Takes the air from the fan of a robot vacuum to the vents in its outer wall. Datum: robot's centre on the floor; x rearward, y right, z up, mm.
- Fan spout: x 128 to 150, z 36 to 52, blowing toward −y and ending at y −42; its bore is 19.6 × 13.6. The fan is fitted first.
- A chassis sill fills most of the space under the spout, at x 127 to 141 and y −36.3 to −37.9, up to z 35.8.
- Outer wall: inside radius 161.8 at z 21.3, leaning in 3°. It has seven staggered rows of 3.8 holes from z 28 to 51, 3.7° apart in each row, up to about 42° from straight back. The air needs at least twice the spout's bore.
- Chassis roof: z 21.3, out to radius 150. Posts, 5.2 across with pilots for 2.2 screws, end at z 29, at (115, −60) and (115, −86).
- Leaks into the body are harmless; it has vents of its own.
- 100,000 yearly.

Roof and outer wall already close most of two sides, so only a corner hood is needed: two walls and a top, 1.6 mm thick, in moulded PC-ABS.

It has to drop over a fan that is already in place. The notch for the spout is therefore open at the bottom, and the chassis sill fills most of what is left below. The notch's edges lean 3°, because mould core and cavity shut on each other there.

The open side follows the outer wall at a radius of 161 mm with the same 3° lean, which leaves an even 0.8 mm. No seal is fitted, since leaks do no harm.

The opening takes in 49 whole holes, 49 × 11.3 = 556 mm², against 267 mm² in the spout: just over the factor of two. Two cups over the posts locate the hood and take its screws, outside the air's path.

The model, in build123d:

```python
"""Exhaust duct."""

import math
from build123d import *

WALL = 3
THIN = 1.6
DRAFT = 0.6
SHUT_OFF = 3  # the lean of edges along which the halves of a mould shut on each other
CORNER_R = 0.8
SMALL_BOSS_D = 5.2
SMALL_CLEAR_D = 2.4
HEIGHT = 78
LEAN = 3
SPOUT_X, SPOUT_Y, SPOUT_Z = (128, 150), -42, (36, 52)
HOOD_CORNER, HOOD_R, HOOD_TOP = (118, -36.3), 161, 56
HOOD_SCREWS = [(115, -60), (115, -86)]
CUP_Z = 29
TANK_Z = (3, 18.2)
RECESS_Z = TANK_Z[1] + 0.1
RECESS_TOP = RECESS_Z + WALL


def rad(degrees):
    return math.radians(degrees)


def lean(height, draft=DRAFT):
    """How far a drafted wall draws in over that height."""
    return height * math.tan(rad(draft))


def rect(x0, x1, y0, y1, r=0):
    with BuildSketch() as s:
        with Locations(((x0 + x1) / 2, (y0 + y1) / 2)):
            if r:
                RectangleRounded(abs(x1 - x0), abs(y1 - y0), r)
            else:
                Rectangle(abs(x1 - x0), abs(y1 - y0))
    return s.sketch


def discs(points, d):
    with BuildSketch() as s:
        with Locations(*points):
            Circle(d / 2)
    return s.sketch


def prisms(outlines, z0, z1, draft=DRAFT, on=Plane.XY, r=0):
    """Solids that have the outlines at z0 and draw in by the draft toward z1, where their edges are rounded with r."""
    faces = [f for s in (outlines if isinstance(outlines, list) else [outlines]) for f in s.faces()]
    faces = [f if f.normal_at().Z > 0 else -f for f in faces]
    rise = (0, 0, abs(z1 - z0))
    solids = [Solid.extrude_taper(f, rise, draft) if draft else Solid.extrude(f, rise) for f in faces]
    if r:
        solids = [s.fillet(r, max(s.faces(), key=lambda f: abs(f.center().Z)).edges()) for s in solids]
    return [on.offset(z0) * (s if (s.center().Z > 0) == (z1 > z0) else s.mirror(Plane.XY)) for s in solids]


def boss(outlines, z0, z1, draft=DRAFT, on=Plane.XY, r=0):
    """Feature: extrudes the sketches from z0 to z1, with draft; r rounds its end."""
    add(prisms(outlines, z0, z1, draft, on, r))


def pocket(outlines, z0, z1, draft=DRAFT, on=Plane.XY, r=0):
    """Feature: cuts the sketches from their mouth at z0 to their floor at z1, with draft; r rounds the floor's corners."""
    add(prisms(outlines, z0, z1, draft, on, r), mode=Mode.SUBTRACT)


def holes(points, d, z0, z1, on=Plane.XY):
    """Feature: plain cored holes."""
    pocket(discs(points, d), z0, z1, 0, on)


def cups(points, base=RECESS_TOP):
    """Feature: cups that sit over the chassis' posts and take a screw."""
    boss(discs(points, SMALL_BOSS_D + 3.6), base, CUP_Z + THIN)
    pocket(discs(points, SMALL_BOSS_D + 0.6), base, CUP_Z)
    holes(points, SMALL_CLEAR_D, CUP_Z, CUP_Z + THIN)


def hood_drum():
    """Bounds the exhaust duct's open side, whose edges lean with the outer wall."""
    return prisms(discs([(0, 0)], 2 * HOOD_R), RECESS_TOP, HEIGHT, LEAN)[0]


def hood_room():
    """The exhaust duct's inside, with the notch for the fan's spout."""
    top = SPOUT_Z[1] + 0.2
    flare = lean(top - RECESS_TOP, SHUT_OFF)
    with BuildPart() as p:
        boss(rect(HOOD_CORNER[0] + THIN, 200, HOOD_CORNER[1] - THIN, -200, 1.4), RECESS_TOP, HOOD_TOP - THIN, r=CORNER_R)
        boss(rect(SPOUT_X[0] - flare - 0.3, SPOUT_X[1] + flare + 0.3, HOOD_CORNER[1] + flare, SPOUT_Y), RECESS_TOP, top, SHUT_OFF)
        add(hood_drum(), mode=Mode.INTERSECT)
    return p.part


with BuildPart() as p:
    boss(rect(HOOD_CORNER[0], 200, HOOD_CORNER[1], -200, 3), RECESS_TOP, HOOD_TOP, r=CORNER_R + THIN)
    add(hood_drum(), mode=Mode.INTERSECT)
    add(hood_room(), mode=Mode.SUBTRACT)
    cups(HOOD_SCREWS)

result = p.part
```
